Design the slim shaft that hangs below a servo's output gear, steadies it and turns the angle sensor. Heights are from the shaft's lower end.

- Sensor rotor, up to z 2.25: D-shaped hole, 1.23 mm across, flat 0.34 mm from the axis. No lost motion is allowed.
- Bronze bush, z 2.5 to 5.0: bore 1.27 mm, with a 90° countersink 1.7 mm across at its top. The shaft must land there after dropping 0.1 mm.
- A loose gear, bore 1.62 mm, spins on the shaft from z 6.2 to 8.55.
- Output gear, underside at z 8.75: D-shaped socket, 2.63 mm across, flat 1.1 mm from the axis, 3.85 mm deep. Both flats face the same way.

The bush pushes sideways with up to 52 N. The shaft must never turn or creep in the output gear. 60,000 a year.

Bending at the foot of the output gear sizes this shaft. The bush's 52 N acts 5.1 mm below the neck, and a 1.6 mm stem has a section modulus of 0.40 mm³: 52 × 5.1 / 0.40 = 660 MPa. Hardened and tempered 42CrMo4 carries that, and a 1 mm radius eases the neck into the head.

The head is 2.7 mm over its knurl, 0.07 mm tight in the socket, so it bites. Its flat sets the angle and the socket's floor the depth.

The journal is 1.25 mm, for 0.02 mm of play in the bush. A 45° cone joins it to the stem and lands in the countersink after 0.1 mm. The tip has a flat 0.35 mm from the axis and is 0.02 mm tight in the rotor; a 0.5 mm point finds the hole.

Cold heading forms the head without cutting the whole length down from 2.7 mm bar. The running faces are ground after hardening.

The model, in CadQuery:

```python
"""Through shaft. Its knurled head, drawn plain at its size over the knurl, is pressed into the output gear, the second gear runs on its stem, and its tip is pressed into the potentiometer's rotor"""

import cadquery as cq

LEAD_IN = 0.15
END_ROOM = 0.2
WELL_FLOOR = 16.1
END_PLAY = 0.05
THRUST_PAD_TOP = 17.25
SECOND_L = 2.35
SECOND_Z = THRUST_PAD_TOP + END_PLAY
OUTPUT_Z = SECOND_Z + SECOND_L + END_ROOM
PIN_D = 1.25
STEM_D = 1.6
BUSH_L = 2.5
BUSH_CONE_D = 1.7
BUSH_Z = WELL_FLOOR - BUSH_L
SHAFT_Z, SHAFT_POINT_D, SHAFT_POINT_L, TIP_FLAT, OUTPUT_END_PLAY = 11.1, 0.6, 0.5, 0.35, 0.1
SHAFT_HEAD_D = 2.7
SHAFT_HEAD_L = 2.6
HEAD_FLAT = 1.1
SHAFT_CONE_L, NECK_L, NECK_R = 0.95, 0.3, 1
SOCKET_DEPTH = NECK_L + SHAFT_CONE_L + SHAFT_HEAD_L


def through_shaft_profile(stock=0.0):
    """(radius, z) from the tip up: point, journal, thrust cone, stem, neck and head; stock is left on journal and stem for grinding."""
    journal_r, stem_r, head_r = PIN_D / 2, STEM_D / 2, SHAFT_HEAD_D / 2
    cone = WELL_FLOOR - (BUSH_CONE_D - PIN_D) / 2 + OUTPUT_END_PLAY - SHAFT_Z
    neck, top = OUTPUT_Z + NECK_L - SHAFT_Z, OUTPUT_Z + SOCKET_DEPTH - SHAFT_Z
    return [(0, 0), (SHAFT_POINT_D / 2, 0), (journal_r + stock, SHAFT_POINT_L), (journal_r + stock, cone), (stem_r + stock, cone + stem_r - journal_r),
            (stem_r + stock, neck), (head_r, neck + SHAFT_CONE_L), (head_r, top - 2 * LEAD_IN), (head_r - LEAD_IN, top), (0, top)]


head_flat = (
    cq.Workplane("XY")
    .box(SHAFT_HEAD_D, 2 * SHAFT_HEAD_D, OUTPUT_Z + SOCKET_DEPTH, centered=(False, True, False))
    .translate((HEAD_FLAT, 0, 0))
)
tip_flat = (
    cq.Workplane("XY")
    .center(TIP_FLAT + PIN_D / 2, 0)
    .rect(PIN_D, 2 * PIN_D)
    .extrude(BUSH_Z - SHAFT_Z)
)

shaft = (
    cq.Workplane("XZ")
    .polyline(through_shaft_profile())
    .close()
    .revolve(360, (0, 0, 0), (0, 1, 0))
    .edges(cq.selectors.NearestToPointSelector((0, 0, OUTPUT_Z + NECK_L - SHAFT_Z)))
    .fillet(NECK_R)
    .cut(head_flat)
    .cut(tip_flat)
)

result = shaft
```
